Two TO-247 output rectifiers in a power supply give off 30 W together, and this piece takes up their heat and passes part of it to a second sink clamped behind it. Take as datum the face on which the rectifiers sit, the board's top and this piece's front end.

The rectifiers' M3 screws are 18.8 above the board, 24.5 and 44.5 back, and pass right through into the second sink. That sink bears on the rear face from 15 above the board up, and reaches over the top at 59. Two M3 screws from under the board hold the piece, 3.5 behind the datum face, 5.5 and 28.5 back.

On the rectifiers' side a choke 32 high begins 3 mm from the face, between 6 and 17 back. Air flows lengthwise, and a temperature sensor needs an M3 thread. The maker needs 50,000 a year.

Heat has to cross the plate to the second sink and also spread upward, so the main web is a flat 4 mm wall, 57 high, which stays 2.2 mm below the second sink's arms. It is an aluminium 6063-T6 profile, sawn to 55.5 mm, drilled and tapped.

The rectifiers' holes are 3.4 mm clearance holes without thread. Their screws pull rectifier, plate and second sink together in one go.

A 4 mm web would leave only 0.5 mm beside an M3 thread from below. The foot is therefore 7 wide and 10 high, with 2 mm of metal on each side, and ends 5 mm below the second sink.

A branch 3.5 thick and 23 long leaves the web's middle line 34.5 above the board, leaning 29 degrees over the choke. It adds surface where the air is free, and carries the sensor's thread. All corners are rounded to 0.6 mm for the die.

The part in CadQuery (millimetres):

```python
"""Forked heat sink, drawn where it stands in the power supply.

The rectifiers' face is at x = -15.5 and looks along +x, the board's top
is at z = 6.6, and the front end is at y = 33.5, with +y toward the back.
"""

import cadquery as cq

M3 = 3
M3_CLEAR = 3.4
PCB = 1.6
BOARD_Z = 5
DECK = BOARD_Z + PCB
FORKED_X, FORKED_T, FORKED_Y, FORKED_H, FOOT_W = -17.5, 4, (33.5, 89), 57, 7
BRANCH_Z, BRANCH_L, BRANCH_T, BRANCH_ANGLE = 34.5, 23, 3.5, 29
FORKED_FEET = [(FORKED_X + (FORKED_T - FOOT_W) / 2, y) for y in (39, 62)]
DEVICE_HOLE = 18.8
FORKED_HOLES = [(y, DECK + DEVICE_HOLE) for y in (78, 58)]
BLIND_THREAD = 7

x = FORKED_X
ys = FORKED_Y
z = DECK
length = ys[1] - ys[0]

sink = (
    cq.Workplane("XZ", origin=(x, ys[1], z))
    .rect(FORKED_T, FORKED_H, centered=(True, False))
    .extrude(length)
    .moveTo(FORKED_T / 2 - FOOT_W, 0)
    .rect(FOOT_W, 10, centered=False)  # foot
    .extrude(length)
    .transformed(rotate=(0, 0, -BRANCH_ANGLE), offset=(0, BRANCH_Z, 0))
    .rect(BRANCH_T, BRANCH_L, centered=(True, False))
    .extrude(length)
    .edges("|Y")
    .fillet(0.6)
)

device_holes = (
    cq.Workplane("YZ", origin=(x, 0, 0))
    .pushPoints(FORKED_HOLES)
    .circle(M3_CLEAR / 2)
    .extrude(FORKED_T / 2, both=True)
)
sensor_hole = (
    cq.Workplane("YZ")
    .moveTo(0, 16.5)
    .circle(M3 / 2)
    .extrude(BRANCH_T / 2, both=True)
    .rotate((0, 0, 0), (0, 1, 0), BRANCH_ANGLE)
    .translate((x, ys[0] + 5, z + BRANCH_Z))
)
blind_threads = (
    cq.Workplane("XY", origin=(0, 0, z))
    .pushPoints(FORKED_FEET)
    .circle(M3 / 2)
    .extrude(BLIND_THREAD)
)

result = sink.cut(device_holes).cut(sensor_hole).cut(blind_threads)
```
